Closes the tank of a spray drone; opened with wet gloves many times a day. Allow 3 N m by hand.

Datum: the neck's top face, z up. The neck is 104 mm across, with a square thread of 5 mm pitch; its groove is 2.6 mm wide, 1.3 mm deep, and runs out at z = -18. On the top face lie a silicone ring, 105 x 93 x 2 mm, to be squeezed by 0.3 mm, and inside it a filter's flange, 92 mm across and 1.4 mm thick, which must not lift out.

A rubber umbrella valve, stem 8.3 mm and skirt 29 mm, hangs in the cap's centre and lets air in. It needs a 3.5 mm wall there, air holes, and a seat that bends its skirt 0.3 mm; the skirt hangs 0.6 mm below the ceiling. A 12 mm tether strap comes over the edge to the centre; its ring's top is at z = -31.5. Pesticides inside, sun outside. Our moulds have no unscrewing cores. 3,000 a year.

PP resists the chemicals, but plain PP turns brittle in the sun, so it must be a UV-stabilised grade, coloured with carbon black. Since the mould can't unscrew, the cap is moulded with a plain bore, and the thread is then cut on the lathe.

- The thread's ridge is 2.5 mm wide for a 2.6 mm groove, and overlaps the neck by 0.95 mm a side. Its ends are chamfered at 45 degrees, so they don't run out in a feather.
- A flat land, at z = 1.7 when the cap is shut, squeezes the 2 mm seal by 0.3 mm. It also reaches over the filter's flange, with 0.3 mm to spare, and so keeps the filter down.
- With a ring of solid silicone, 3 N m doesn't shut the cap so far. The ring bears on 1,700 mm2; at 50 Shore A (about 2.5 MPa) a squeeze of 15% takes at least 640 N, which at a friction of 0.2 on thread and seal means some 13 N m. 3 N m gives 143 N and squeezes it by only 0.07 mm. So the ring's designer is asked for closed-cell silicone sponge of the same size, in a grade that takes about 0.05 MPa at that squeeze: it needs 85 N, or 1.8 N m. The full 3 N m squeezes it by some 0.5 mm, and the land still clears the filter's flange by 0.1 mm.
- For gloves the grip is 120 mm across, with 12 lobes. Four upright ribs on top leave a gap for the tether.
- Round the 8 mm valve hole are four 2.5 mm air holes and, outside them, a raised ring at 13 mm radius. It stands 0.9 mm below the ceiling, which bends the skirt by 0.3 mm.
- The skirt ends at z = -31, just above the tether's ring, and has two windows of 26 x 4 mm.

The part in build123d (millimetres):

```python
"""Filler cap."""

import math
from collections import namedtuple
from build123d import *

DRAFT = 1.0  # walls and bosses of mouldings
SIDES = (1, -1)
SQUEEZE = 0.3
NECK_D = 104
NECK_TOP = 404
SpoutThread = namedtuple("SpoutThread", "d pitch groove depth play relief")  # square threads; relief is the height at which one runs out
NECK_THREAD = SpoutThread(NECK_D, 5, 2.6, 1.3, 0.35, 386)
CAP_D, CAP_SKIRT_D, CAP_BOTTOM, CAP_BAND, CAP_WALL, CAP_FLUTES = 120, 110, 373, 390, 2.5, 12
SEAL = 2  # closed-cell silicone sponge; solid silicone is too stiff to be squeezed by hand
CAP_SEAT = NECK_TOP + SEAL - SQUEEZE
CAP_CEILING, CAP_LAND = CAP_SEAT + 1.8, 45  # the land that bears on the seal and keeps the filter down
CAP_TOP = CAP_CEILING + CAP_WALL
CAP_CROWN, CAP_DISC, CAP_SLOT, CAP_SLOT_Z = CAP_TOP + 1, 36, (26, 4), 380
CAP_THREAD, CAP_RELIEF, CAP_GROOVE = 388, 398.5, 2.5  # where its thread begins and ends, and the width of its groove
THREAD_CHAMFER = 1.6  # at the ends of the cap's square thread, so that they don't run out in a feather
CAP_FLOOR, CAP_BORE = NECK_D / 2 + 0.6, NECK_D / 2 - NECK_THREAD.depth + NECK_THREAD.play
CAP_FIRST_TURN = NECK_THREAD.relief - NECK_THREAD.pitch / 2
VENT_D = 8
VENT_GAP = 0.6
VENT_PRELOAD = 0.3
VENT_HOLES, VENT_HOLE, VENT_HOLE_R, VENT_SEAT_R = 4, 2.5, 10, 13


def lean(length, draft=DRAFT):
    """How far a drafted wall moves sideways over that length."""
    return abs(length) * math.tan(math.radians(draft))


def rectangle(x0, x1, y0, y1):
    return [(x0, y0), (x1, y0), (x1, y1), (x0, y1)]


def faceted(*levels, plane=Plane.XY):
    """A loft with flat faces through levels of (outline, z)."""
    rings = [[plane.from_local_coords((x, y, z)) for x, y in outline] for outline, z in levels]
    walls = [(a[k - 1], a[k], b[k], b[k - 1]) for a, b in zip(rings, rings[1:]) for k in range(len(a))]
    return Solid(Shell([Face(Wire.make_polygon(corners)) for corners in (rings[0], rings[-1], *walls)])).fix()


def peg(d, z0, z1, at=(0, 0), draft=DRAFT, plane=Plane.XY):
    """A boss or a cored hole, d across at z0, that narrows by the draft toward z1."""
    foot = Plane(plane.from_local_coords((*at, z0)), x_dir=plane.x_dir, z_dir=plane.z_dir * (z1 - z0))
    if not draft:
        return Solid.make_cylinder(d / 2, abs(z1 - z0), foot)
    return Solid.make_cone(d / 2, d / 2 - lean(z1 - z0, draft), abs(z1 - z0), foot)


def hole(d, z0, z1, at=(0, 0), plane=Plane.XY):
    return peg(d, z0, z1, at, 0, plane)


def cut(*tools):
    add(list(tools), mode=Mode.SUBTRACT)


def turned(profile, axis=Axis.Z, plane=Plane.XZ):
    """A solid of revolution from a closed profile of (radius, height), or (length, radius) about X."""
    return Solid.revolve(Face(Wire.make_polygon([plane.from_local_coords(p) for p in profile])), 360, axis)


def helix_turns(section, pitch, start, count):
    """A section of (radius, height) swept along a right-handed helix about z, one solid a turn; it begins on +x at that height."""
    turn = Solid.sweep(Face(Wire.make_polygon([(r, 0, z) for r, z in section])), Wire([Edge.make_helix(pitch, pitch, section[0][0])]), is_frenet=True)
    return [Pos(0, 0, start + k * pitch) * turn for k in range(count)]


ALONG_X = Plane.YZ  # sketches in y and z, extruded along +x


def cap_slots(reach=CAP_D):
    """The two windows in the cap's skirt."""
    slots = []
    for s in SIDES:
        with BuildPart() as slot:
            with BuildSketch(ALONG_X.offset(s * (NECK_D / 2 - 3))), Locations((0, CAP_SLOT_Z)):
                RectangleRounded(*CAP_SLOT, 1.5)
            extrude(amount=s * reach)
        slots.append(slot.part)
    return slots


def filler_cap_moulding():
    """Origin on the neck's axis, 404 mm (NECK_TOP) below the neck's top face, from which the brief counts z."""
    r, skirt, mouth, core = CAP_D / 2, CAP_SKIRT_D / 2, CAP_FLOOR + 0.1, CAP_BORE - 0.2
    with BuildPart() as cap:
        add(Rot(0, 0, 45) * turned([(0, CAP_CEILING), (CAP_LAND - 0.5, CAP_CEILING), (CAP_LAND, CAP_SEAT),
                                    (core - lean(CAP_SEAT - CAP_THREAD), CAP_SEAT), (core, CAP_THREAD + 0.2), (mouth, CAP_THREAD - THREAD_CHAMFER),
                                    (mouth + lean(CAP_THREAD - CAP_BOTTOM), CAP_BOTTOM + 0.6), (mouth + 0.8, CAP_BOTTOM), (skirt - 0.3, CAP_BOTTOM),
                                    (skirt + 0.1, CAP_SEAT), (r - 2.8, CAP_SEAT), (r - 2.2, CAP_BAND), (r, CAP_BAND), (r - 0.5, CAP_TOP - 1.5),
                                    (r - 2, CAP_TOP), (0, CAP_TOP)]))
        lobe = faceted((rectangle(r - 1.5, r + 1, -6, 6), CAP_BAND), (rectangle(r - 1.5, r + 0.4, -5, 5), CAP_TOP - 2))
        with PolarLocations(0, CAP_FLUTES):
            add(lobe)
        section = [(42, 0, CAP_TOP - 1), (45, 0, CAP_TOP - 1), (44.3, 0, CAP_TOP + 7), (42.7, 0, CAP_TOP + 7)]
        with PolarLocations(0, 4, 20):
            add(Solid.revolve(Face(Wire.make_polygon(section)), 50, Axis.Z))
        add(peg(CAP_DISC, CAP_TOP - 1, CAP_CROWN, draft=10))
        foot, seat = CAP_CEILING + 0.5, CAP_CEILING - VENT_GAP - VENT_PRELOAD
        add(turned([(VENT_SEAT_R - 0.8, foot), (VENT_SEAT_R - 0.3, seat), (VENT_SEAT_R + 0.3, seat), (VENT_SEAT_R + 0.8, foot)]))
        cut(hole(VENT_D, CAP_SEAT - 1, CAP_CROWN), *cap_slots())
        with PolarLocations(VENT_HOLE_R, VENT_HOLES, 45):
            cut(hole(VENT_HOLE, CAP_SEAT, CAP_CROWN))
    return cap.part


with BuildPart() as cap:
    add(filler_cap_moulding())
    cut(Rot(0, 0, 50) * turned([(0, CAP_THREAD - 1), (CAP_BORE, CAP_THREAD - 1), (CAP_BORE, CAP_RELIEF),
                                (CAP_FLOOR + 0.05, CAP_RELIEF + THREAD_CHAMFER), (CAP_FLOOR + 0.05, CAP_SEAT), (0, CAP_SEAT)]))
    for groove in helix_turns(rectangle(CAP_BORE - 0.5, CAP_FLOOR, -CAP_GROOVE / 2, CAP_GROOVE / 2), NECK_THREAD.pitch, CAP_FIRST_TURN, 4):
        cut(groove)

result = cap.part
```
